The body screws into a carafe's collar, holds its pour valve and keeps heat in. Depths are below the collar's rim. The 78 mm well's thread (pitch 5 mm, 75 mm crest bore) would pass the spout at 12.8 mm. A rib 90 degrees clockwise of the spout, topped at 2.7 mm, must stop the outlet facing the spout's sill at 23.5 mm.

A lip gasket of 31.2 mm bore hangs below, needing 3.8 mm above a ledge at 30 mm. A central 5 mm rod, sealed by a 1.8 mm O-ring, pulls a 29 mm lip against the body at 36 mm. A 71.2 × 2 mm deck is welded on top; an 81 mm-bore cover snaps on, and 3 mm lever pins, 37.5 mm toward the spout and 11 mm above the rim, need support below.

Drink at 100 °C pours at 28 ml/s without glugging. Yearly: 100,000.

The body meets hot drink, and the deck is welded on, so I mould the body in PP with walls of about 2.2 mm. It is a hollow cup round a central tower; with the deck on, the hollow becomes a sealed air cell that slows the heat.

The tower ends in a flat seat, 26 mm in bore and about 2.75 mm wide inside its rounded edge. From there a 16 × 12 mm duct leads to the spout: about 170 mm² at its narrow end, so 28 ml/s moves at only 0.17 m/s. Opposite it a 6 × 4 mm vent brings air, fed by a groove past the thread. Two webs keep air and drink apart almost down to the seat, and carry the rod's guide, nearly 24 mm long.

The outside thread overlaps the collar's by 1.2 mm. A lug under the flange meets the rib over 2.1 mm of height, side on. The gasket's neck is 32.4 mm across, with a 0.8 mm groove. Two posts stand 0.2 mm under the lever's pins. Split moulds free the thread, and side cores form duct and vent.

The part in FreeCAD (millimetres):

```python
"""Stopper body."""

import FreeCAD as App
import Part
from FreeCAD import Vector
from math import radians, sin, tan

WALL, PLAY = 2.2, 0.2
STEP_Z = -6
PITCH, THREAD_Z, THREAD_GAP = 5, -15, 30  # the collar's thread stops 30 degrees either side of the spout
THREAD_DEPTH = 1.5
FLANK = 25
WELL_CREST = 1.6  # of the stopper's thread and the collar's: so wide that the stopper can't sink as it turns and foul with its lug the collar's two other ribs, which bear the thumb's push
STOP_W = 3
STOP_BITE = 2.1
STOP_ANGLE = 90
STOP_GAP = 0.5
BARB = 0.7  # the cover's bead catches at 45 degrees, so that it strips from its mould
RIB = 1.2
KEY_W = 1.5
DRAFT = 0.6
COVER_R, COVER_TOP_R, COVER_Z = 43, 42.4, 16.3
BODY_R, BODY_Z, FLANGE_R, FLANGE_Z, UPSTAND_Z = 37.2, -26.2, 42, -2.2, 7
SEAT_R, SEAT_W, SEAT_Z, CROSS_Z = 13, 3.2, -36, -9
DUCT, VENT, DUCT_Z = (16, 12), (6, 4), -23.8  # width and height of the drink's way and the air's, and their floor
AIRWAY_W, AIRWAY_DEPTH = 8, 0.9
GUIDE_R, GUIDE_Z, GUIDE_PLAY, AIR_ANGLE = 4.6, -29, 0.1, 60  # webs at AIR_ANGLE either side of the vent carry the guide
DECK_R = 35.6
DECK_Z = -1
DECK_H = 2
BOSS_R = 5.8
SNAP_Z = 2.6
KEY_ANGLES = [side * 35 * n for side in (1, -1) for n in (1, 2, 3, 4)]
ROD_D = 5
SEAL_R = 4
SEAL_W = 2.4
SEAL_Z = DECK_Z - DECK_H - SEAL_W / 2
HUB_R = 8
STROKE = 3.8
LEVER_W = 20
PIVOT_X = -37.5
PIVOT_Z = 11
PIN_D = 3
NOSE_W = 7
LUG = 2
STOPPER_GASKET_HUB = 5
HUB_RIB, HUB_RIB_H = 0.8, 2  # lies in a groove of the stopper's neck


def profile(*corners):
    """A closed section in the XZ plane through corners (x, z) or (x, z, radius)."""
    points = [Vector(c[0], 0, c[1]) for c in corners]
    bends = []
    for i, corner in enumerate(corners):
        point = points[i]
        if len(corner) == 2:
            bends.append((point, None, point))
            continue
        radius = corner[2]
        before = (points[i - 1] - point).normalize()
        after = (points[(i + 1) % len(points)] - point).normalize()
        half = before.getAngle(after) / 2
        reach = radius / tan(half)
        middle = point + (before + after).normalize() * (radius / sin(half) - radius)
        bends.append((point + before * reach, middle, point + after * reach))
    edges = []
    for i, (start, middle, end) in enumerate(bends):
        edges.append(Part.LineSegment(bends[i - 1][2], start).toShape())
        if middle is not None:
            edges.append(Part.Arc(start, middle, end).toShape())
    return Part.Face(Part.Wire(edges))


def turned(*corners):
    """The solid of revolution about the Z axis with this profile."""
    return profile(*corners).revolve(Vector(0, 0, 0), Vector(0, 0, 1), 360)


def drafted(length, width, height, taper):
    """A block that stands on the XY plane, centred on the Z axis; its sides lean inward by taper degrees."""
    x, y, lean = length / 2, width / 2, height * tan(radians(taper))
    block = Part.makeWedge(-x, 0, -y, lean - y, lean - x, x, height, y, y - lean, x - lean)
    return block.rotated(Vector(0, 0, 0), Vector(1, 0, 0), 90)


def rib(side, low, high):
    """A drafted rib that hangs from above, from high down to low: side is its outline in the XZ plane."""
    web = drafted(200, RIB, high - low, -DRAFT).translated(Vector(0, 0, low))
    return web.common(side.translated(Vector(0, -5, 0)).extrude(Vector(0, 10, 0)))


def thread(root_r, crest_r, angle, crest):
    """A right-hand thread rib that starts on +x at z = 0; its foot is sunk into the wall."""
    foot_r = root_r + (root_r - crest_r) / 4
    half = crest / 2
    foot = half + abs(foot_r - crest_r) * tan(radians(FLANK))
    helix = Part.makeHelix(PITCH, PITCH * angle / 360, root_r)
    section = profile((foot_r, -foot), (crest_r, -half), (crest_r, half), (foot_r, foot)).OuterWire
    return Part.Wire(helix).makePipeShell([section], True, True)


def step_rib(inner, outer, y, low, high):
    """A stout radial rib along +x, between the collar's step and the stopper's flange."""
    return Part.makeBox(outer - inner, STOP_W, high - low, Vector(inner, y - STOP_W / 2, low))


def cover_r(z):
    """Inner radius of the stopper cover's skirt."""
    return COVER_R - WALL + (COVER_TOP_R - COVER_R) * z / COVER_Z


def rod_r(z):
    """Radius of the valve's drafted rod, which has its nominal size in the seal at half stroke."""
    return ROD_D / 2 + (SEAL_Z + STROKE / 2 - z) * tan(radians(DRAFT))


def rounded(width, height, radius, x, z):
    """A rounded rectangle parallel to the YZ plane, centred on (x, 0, z)."""
    w, h = width / 2, height / 2
    section = profile((-w, -h, radius), (w, -h, radius), (w, h, radius), (-w, h, radius))
    return spin(section, 90).translated(Vector(x, 0, z)).OuterWire


def duct(width, height):
    """A passage from the valve's chamber toward -x; it widens outward."""
    middle = DUCT_Z + height / 2
    inner = rounded(width - 0.7, height - 0.7, height / 4, 0, middle)
    outer = rounded(width, height, height / 4, -BODY_R - 2, middle)
    return Part.makeLoft([inner, outer], True)


def hood(width, height):
    """The wall round a duct, on the stopper's floor."""
    rise = height + 1.5 * WALL + 0.2
    bottom = DUCT_Z - WALL / 2
    foot = width / 2 + WALL + 0.2
    top = foot - rise / tan(radians(89))
    radius = height / 4 + WALL
    arch = profile((-foot, bottom), (foot, bottom), (top, bottom + rise, radius), (-top, bottom + rise, radius))
    return (
        spin(arch, 90)
        .extrude(Vector(-BODY_R, 0, 0))
        .common(Part.makeCylinder(BODY_R - 1, 100, Vector(0, 0, -50)))
    )


def chamber():
    """The room above the valve's seat."""
    top = CROSS_Z - WALL
    return Part.makeCone(SEAT_R, SEAT_R - 0.4, top - SEAT_Z, Vector(0, 0, SEAT_Z))


def spin(part, angle):
    """The part turned about the Z axis."""
    return part.rotated(Vector(0, 0, 0), Vector(0, 0, 1), angle)


bore_r, neck_r, tower_r, floor = rod_r(GUIDE_Z) + GUIDE_PLAY, SEAT_R + SEAT_W, SEAT_R + WALL, BODY_Z + WALL
hub, up, ledge, groove = BODY_Z - STOPPER_GASKET_HUB, cover_r(UPSTAND_Z) - 0.1, DECK_Z - DECK_H, cover_r(SNAP_Z) - 0.1 - BARB
low, high = hub - PLAY / 2, hub + HUB_RIB_H + PLAY / 2

# seat, neck with the gasket's groove, cup, flange, grooved upstand, the deck's ledge, cross wall and boss
body = turned(
    (0, SEAT_Z), (neck_r - 0.15, SEAT_Z, 0.3), (neck_r - 0.05, low), (neck_r - HUB_RIB, low), (neck_r - HUB_RIB, high), (neck_r, high),
    (neck_r + 0.05, BODY_Z), (BODY_R - 0.3, BODY_Z, 3), (BODY_R, FLANGE_Z, 0.5), (FLANGE_R, FLANGE_Z), (FLANGE_R, 0),
    (groove, 0), (groove, SNAP_Z - BARB), (groove + BARB, SNAP_Z), (up, UPSTAND_Z - 2), (up - 0.8, UPSTAND_Z),
    (up - WALL, UPSTAND_Z), (up - WALL - 0.2, 0), (DECK_R, DECK_Z), (DECK_R, ledge), (BODY_R - WALL - 0.2, ledge), (BODY_R - WALL - 0.6, floor, 1),
    (tower_r, floor, 1), (tower_r - 0.3, CROSS_Z, 2), (BOSS_R + 0.1, CROSS_Z, 0.6), (BOSS_R, ledge), (0, ledge))
start = THREAD_GAP - 10
body = body.fuse(
    spin(thread(BODY_R - 0.2, BODY_R + THREAD_DEPTH, 360 - 2 * start, WELL_CREST), 180 + start)
    .translated(Vector(0, 0, THREAD_Z + PITCH * start / 360))
)
# this lug meets the collar's stop when the duct faces the spout
body = body.fuse(spin(step_rib(BODY_R - 1, FLANGE_R - 0.2, STOP_W / 2, FLANGE_Z - STOP_GAP - STOP_BITE, FLANGE_Z + 1), STOP_ANGLE))
# the drink leaves by the duct at the front, and air comes in under the flange and by the vent at the rear
for size, angle in ((DUCT, 0), (VENT, 180)):
    body = body.fuse(spin(hood(*size), angle)).cut(spin(duct(*size), angle))
body = body.cut(chamber())
# a groove leads the air past the thread
airway_low, airway_high = DUCT_Z + VENT[1] / 2, STEP_Z + 1
airway_x, airway_z, airway_h = BODY_R - AIRWAY_DEPTH, (airway_low + airway_high) / 2, airway_high - airway_low
flare = 3 * tan(radians(5))
body = body.cut(Part.makeLoft([
    rounded(AIRWAY_W, airway_h, 1, airway_x, airway_z),
    rounded(AIRWAY_W + 2 * flare, airway_h + 2 * flare, 1 + flare, airway_x + 3, airway_z),
], True))
# the guide reaches down near the seat, and its two webs part the air's way from the drink's
body = body.fuse(turned((0, GUIDE_Z), (GUIDE_R - 0.3, GUIDE_Z), (GUIDE_R, CROSS_Z - 1), (0, CROSS_Z - 1)))
web = rib(
    profile((GUIDE_R - 1, GUIDE_Z + 0.5), (HUB_R, SEAT_Z + 1.5), (SEAT_R + 1, SEAT_Z + 1.5), (SEAT_R + 1, CROSS_Z - 1), (GUIDE_R - 1, CROSS_Z - 1)),
    SEAT_Z + 1.5, CROSS_Z - 1)
for angle in (AIR_ANGLE, -AIR_ANGLE):
    body = body.fuse(spin(web, angle))
body = body.cut(turned(
    (0, GUIDE_Z), (bore_r + 0.3, GUIDE_Z), (bore_r, GUIDE_Z + 0.5), (rod_r(ledge - SEAL_W) + GUIDE_PLAY, ledge - SEAL_W),
    (SEAL_R, ledge - SEAL_W), (SEAL_R, ledge - 0.3), (SEAL_R + 0.2, ledge), (0, ledge)))
# notches for the cover's keys, and one for the lever, through which the deck drains
notch = drafted(8, KEY_W + 3 * PLAY, UPSTAND_Z + 2, -1).translated(Vector(up, 0, SNAP_Z + 0.4))
for angle in KEY_ANGLES:
    body = body.cut(spin(notch, angle))
body = body.cut(drafted(16, LEVER_W + 2, UPSTAND_Z + 2, -1).translated(Vector(up, 0, DECK_Z)))
# posts that keep the lever's pins in their notches
post = drafted(2.6, LUG, PIVOT_Z - PIN_D / 2 - PLAY - DECK_Z, DRAFT)
for side in (1, -1):
    body = body.fuse(post.translated(Vector(PIVOT_X, side * (NOSE_W / 2 + 1.5 * LUG + 3 * PLAY), DECK_Z)))

result = body
Part.show(result)
```
